Inside a robot's joint reducer, a ball bearing must be held 13 mm from the hub of the wave generator, on the 8 mm end of the same shaft, which turns at up to 5,500 rpm. Measured from the hub's face, the hub has a 14 mm bore with a 5 mm keyway, and the shaft's 14 mm seat stops 0.3 mm short of that face; from 11 to 12.5 mm stands the lip of the output flange, with a 16 mm hole, which turns slowly; at 13 mm comes the bearing, whose inner ring is 11.5 mm across. An end screw clamps the stack with about 4 kN. The distance piece has to go in through the lip's hole when hub and shaft are already in place. Each arm has two such joints, so 800 are needed a year.

The two ends ask for different diameters, so this is a stepped sleeve.

At the hub it must reach past a 14 mm bore, yet pass through a 16 mm hole on its way in. It is 15.6 mm across there, which leaves 0.2 mm a side for fitting. Inside its chamfer, and less the keyway, about 24 mm² bears on the hub: 4,000 / 24 = 167 MPa, which C45 steel carries.

At the bearing it is 11 mm across, so it presses on the inner ring alone and leaves the outer ring free. This thin part is 4 mm long and also passes the lip, with 2.5 mm of air all round.

The 8.1 mm bore slides over the shaft. The piece is turned from both ends out of bar. Its length of 13 mm sets the bearing's place.

The part in build123d (millimetres):

```python
"""Wave spacer. The hub's face lies on z = 50, and the bearing's on z = 37."""

import math
from collections import namedtuple
from build123d import *

X, Y, Z = Vector(1, 0, 0), Vector(0, 1, 0), Vector(0, 0, 1)
PITCH = {2: 0.4, 2.5: 0.45, 3: 0.5, 4: 0.7, 5: 0.8, 6: 1, 8: 1.25}  # ISO metric coarse
STOCK = 2  # left on a casting for machining
LEAD = 0.5  # lead-in chamfer
Bearing = namedtuple("Bearing", "bore outside width")
B698 = Bearing(8, 19, 6)
PILOT_Y = 31
WAVE_Y = (50, 62)


def facing(origin, way, x=None):
    """A place whose z points along way."""
    way = Vector(way)
    return Plane(origin, x if x is not None else Y if abs(way.X) > 0.99 else X - way * way.X, way).location


def cutter(cut, spot):
    """What one tool takes away at one spot."""
    if cut.kind == "face":
        return prism(cut.d, Plane(facing(spot, cut.way)), cut.depth)
    if cut.kind == "spigot":
        r, outer = cut.d[0] / 2, cut.d[1] / 2
        return facing(spot, cut.way) * spun([(r, 0), (outer, 0), (outer, cut.depth), (r - LEAD, cut.depth), (r, cut.depth - LEAD)])
    r = cut.d / 2
    if cut.kind == "slot":
        a, b = spot
        run = (b - a).length
        ends = [Solid.make_cylinder(r, cut.depth, Plane((x, 0, -cut.depth))) for x in (0, run)]
        return facing(a, cut.way, b - a) * Solid.make_box(run, cut.d, cut.depth, Plane((0, -r, -cut.depth))).fuse(*ends)
    side = [(r, 0), (r, -cut.depth)]
    if cut.kind == "tap":
        core = (cut.d - PITCH[cut.d]) / 2
        side += [(core, -cut.depth), (core, -cut.depth - 2 * PITCH[cut.d])]
    elif cut.kind == "sink":
        side = [(r, 0), (r - cut.depth, -cut.depth)]
    elif cut.kind == "seat" and cut.fit:
        side = [(r + LEAD, 0), (r, -LEAD), (r, -cut.depth)]
    return facing(spot, cut.way) * spun([(0, 0), *side, (0, side[-1][1])])


def machine(cuts):
    """Takes a table of machined features from the part being built."""
    for cut in cuts.values():
        if cut.kind == "lands":
            outline, d = cut.d
            add(prism(outline, Plane.XY, -cut.depth, 2 * STOCK) - [post(spot, cut.way, d / 2, cut.depth) for spot in cut.spots], mode=Mode.SUBTRACT)
        else:
            add([cutter(cut, spot) for spot in cut.spots], mode=Mode.SUBTRACT)


def hull(circles, grow=0.0):
    """The outline of tangents round a list of circles, grown outward."""
    rounds = [(Vector(u, v), r + grow) for u, v, r in circles]
    normals = []
    for (a, ra), (b, rb) in zip(rounds, rounds[1:] + rounds[:1]):
        normals.append((b - a).normalized().rotate(Axis.Z, -math.degrees(math.acos((ra - rb) / (b - a).length))))
    edges = []
    for k, (centre, r) in enumerate(rounds):
        before, after = normals[k - 1], normals[k]
        following, next_r = rounds[(k + 1) % len(rounds)]
        edges.append(Edge.make_tangent_arc(centre + before * r, Z.cross(before), centre + after * r))
        edges.append(Edge.make_line(centre + after * r, following + after * next_r))
    return Wire(edges)


def prism(circles, plane, length, grow=0.0):
    return Solid.extrude(Face(plane * hull(circles, grow)), plane.z_dir * length)


def post(start, way, r, length, taper=0.0):
    """A round boss."""
    plane = Plane(facing(start, way))
    return Solid.make_cone(r, r - taper * length, length, plane) if taper else Solid.make_cylinder(r, length, plane)


def spun(profile):
    """A half section of (radius, z), revolved about z."""
    return Solid.revolve(Face(Wire.make_polygon([(r, 0, z) for r, z in profile])), 360, Axis.Z)


Turned = namedtuple("Turned", "outside inside cuts")  # (diameter, z) from the low end to the high end


def steps(*lands, lead=(LEAD, LEAD)):
    """A stepped profile from (diameter, from, to); lead chamfers its two ends, and is negative in a bore."""
    points = [p for d, a, b in lands for p in ((d, a), (d, b))]
    (d0, z0), (d1, z1), (c0, c1) = points[0], points[-1], lead
    start = [(d0 - 2 * c0, z0), (d0, z0 + abs(c0))] if c0 else [(d0, z0)]
    end = [(d1, z1 - abs(c1)), (d1 - 2 * c1, z1)] if c1 else [(d1, z1)]
    return start + points[1:-1] + end


def bored(*lands, lead=LEAD):
    return steps(*lands, lead=(-lead, -lead))


WAVE_SPACER = Turned(steps((11, PILOT_Y + B698.width, 41), (15.6, 41, WAVE_Y[0]), lead=(0.2, 0.2)), bored((B698.bore + 0.1, PILOT_Y + B698.width, WAVE_Y[0]), lead=0.3), {})
t = WAVE_SPACER

inside = t.inside or [(0, t.outside[0][1]), (0, t.outside[-1][1])]
with BuildPart() as piece:
    with BuildSketch(Plane.XZ):
        Polygon(*[(d / 2, z) for d, z in t.outside + inside[::-1]], align=None)
    revolve(axis=Axis.Z)
    machine(t.cuts)

result = piece.part
```
